A carton gripper has to stand well ahead of the robot's wrist, and this bar bridges the distance. It counts against a 5 kg payload, so keep it light.

An end piece goes into each end. Each has a collar 35 mm across and then a spigot of 31.85 mm diameter, 20 mm long. The collars' inner faces are 215 mm apart. Each spigot has a 4 mm radial pin hole, 12 mm from its collar, and both holes must line up on the same side so that the gripper sits square to the wrist.

The wrist can give 28 Nm, and passes up to 39 Nm in a crash; take the higher value as bending or as twist. Indoors, with hoses lying alongside, so no sharp edges. 100 a year.

Bending and twist on a light part call for a tube: 35 mm outside to match the collars, 2 mm wall, 215 mm long, about 0.12 kg in 6061-T6. Drawn tube comes to size outside, so only the ends are faced and bored.

Each end is bored to 32 mm, 21 mm deep. That leaves 0.075 mm round the spigot for adhesive and 1 mm beyond its end. The wall there is 1.5 mm, the weakest place: 39 Nm / 1,268 mm³ = 31 MPa, about 35 MPa with the pin hole taken off. In twist the adhesive sees about 1.2 MPa.

A 4 mm reamed hole through one wall, 12 mm from each end, takes a cross pin. The pins hold the end pieces in line while the adhesive sets. The bored mouths are chamfered 0.5 mm, the outer edges 0.3 mm.

CAD program (CadQuery, mm):

```python
"""Extension bar."""

import cadquery as cq

LEAD_IN = 0.5
CROSS_PIN, CROSS_PIN_AT = (4, 6), 12  # clocks each bonded end in its tube
BAR_D = 35
BAR_LENGTH = 225
WALL, SEAT, LAP, ROOT, COLLAR = 2, 32, 20, 20, 5  # the bar is a tube with two plugs
LENGTH = BAR_LENGTH - 2 * COLLAR

# tube with a bonding seat in each end
piece = (
    cq.Workplane("XY")
    .circle(BAR_D / 2)
    .circle(BAR_D / 2 - WALL)
    .extrude(LENGTH)
    .faces("<Z")
    .workplane()
    .circle(SEAT / 2)
    .cutBlind(-(ROOT + 1))
    .faces(">Z")
    .workplane()
    .circle(SEAT / 2)
    .cutBlind(-(LAP + 1))
)

# lead-ins to the seats, then the broken outer edges
piece = piece.faces("<Z or >Z").edges(cq.selectors.RadiusNthSelector(0)).chamfer(LEAD_IN)
piece = piece.faces("<Z or >Z").edges(cq.selectors.RadiusNthSelector(-1)).chamfer(0.3)

# cross pin holes, through the +X wall only
pin_d, pin_depth = CROSS_PIN
holes = (
    cq.Workplane("YZ")
    .workplane(offset=BAR_D / 2 - pin_depth)
    .pushPoints([(0, CROSS_PIN_AT), (0, LENGTH - CROSS_PIN_AT)])
    .circle(pin_d / 2)
    .extrude(pin_depth + 0.5)
)

result = piece.cut(holes)
```
